This pin is the pivot of a drone's folding arm, and it also has to squeeze the joint so that a folded arm stays where it is put. Taking the top of the arm's 32 mm high lug as zero, the bracket's upper cheek lies from 0.4 to 6 mm with an 11 H7 bore, the lug has an 8 H7 bore, and the lower cheek lies from -32 to -38 mm with an 8 H7 bore. Below it come disc springs (15 x 6.2 mm, 1.55 mm high when fitted, 1,300 N) and an M6 locknut 7 mm high; the unlocked arm hangs on the joint with about 8 N m, in rain and grit, and 300 pins a year are needed.

Rain sits in this joint and the pin must still turn out years later, so it is stainless. Grade 303 turns cleanly, and only the spanner flats are milled.

The 11 mm head passes through the upper cheek and bears on the lug. The springs then squeeze the lug against the lower cheek, without bending the upper one inwards. The head is 9 mm tall and stands 3 mm above the cheek, where two flats 9 mm apart take a spanner.

The shank is 7.97 mm across and ends at -37.5 mm. That is 0.5 mm short of the lower cheek's underside, so the springs press on the cheek and never on the pin's shoulder. The M6 end runs to -48 mm, about 1.5 mm past the nut. A relief of 4.6 mm gives the thread a clean run-out; there the 1,300 N makes 78 MPa, which is low for this steel.

The model, in build123d:

```python
"""Hinge pin."""

from build123d import *

DOWN = (Align.CENTER, Align.CENTER, Align.MAX)
CUT = Mode.SUBTRACT
SIDES = (1, -1)
PIN_D = 8
PIN_HEAD = 11
PIN_HEAD_H = 3
PIN_FLATS = 9
PIN_SCREW, PIN_THREAD, PIN_PLAY, PIN_BEVEL = 6, 10, 0.03, 0.4
PIN_RELIEF_D, PIN_RELIEF_W = 4.6, 1.6
RECESS_Z = 22
LUG_H = 32


def outline(points, plane=Plane.XY):
    with BuildSketch(plane) as sketch:
        with BuildLine():
            Polyline(*points, close=True)
        make_face()
    return sketch.sketch


def spin(profile, axis=Axis.Z, mode=Mode.ADD):
    """Revolves a profile of (diameter, place along the axis)."""
    if axis == Axis.Z:
        revolve(outline([(d / 2, z) for d, z in profile], Plane.XZ), axis, mode=mode)
    else:
        revolve(outline([(x, d / 2) for d, x in profile]), axis, mode=mode)


PIN_GRIP, PIN_END, PIN_TOP = RECESS_Z + LUG_H / 2 - 0.5, -RECESS_Z - LUG_H / 2 - PIN_THREAD, RECESS_Z - LUG_H / 2 + PIN_HEAD_H       # from the lug's top
PIN_SHANK, PIN_CROWN = PIN_D - PIN_PLAY, PIN_HEAD - PIN_PLAY
PIN_PROFILE = [(0, PIN_END), (PIN_SCREW - 1.4, PIN_END), (PIN_SCREW, PIN_END + 0.7), (PIN_SCREW, -PIN_GRIP), (PIN_SHANK - 1, -PIN_GRIP), (PIN_SHANK, -PIN_GRIP + 0.5), (PIN_SHANK, 0),
               (PIN_CROWN, 0), (PIN_CROWN, PIN_TOP - PIN_BEVEL), (PIN_CROWN - 2 * PIN_BEVEL, PIN_TOP), (0, PIN_TOP)]

with BuildPart() as part:
    spin(PIN_PROFILE)
    spin([(d, -PIN_GRIP - z) for d, z in ((PIN_RELIEF_D, 0), (PIN_D, 0), (PIN_D, PIN_RELIEF_W), (PIN_RELIEF_D, PIN_RELIEF_W))], mode=CUT)
    with Locations(*[(s * (PIN_FLATS / 2 + 1), 0, PIN_TOP) for s in SIDES]):
        Box(2, PIN_HEAD, PIN_HEAD_H, align=DOWN, mode=CUT)

result = part.part
```
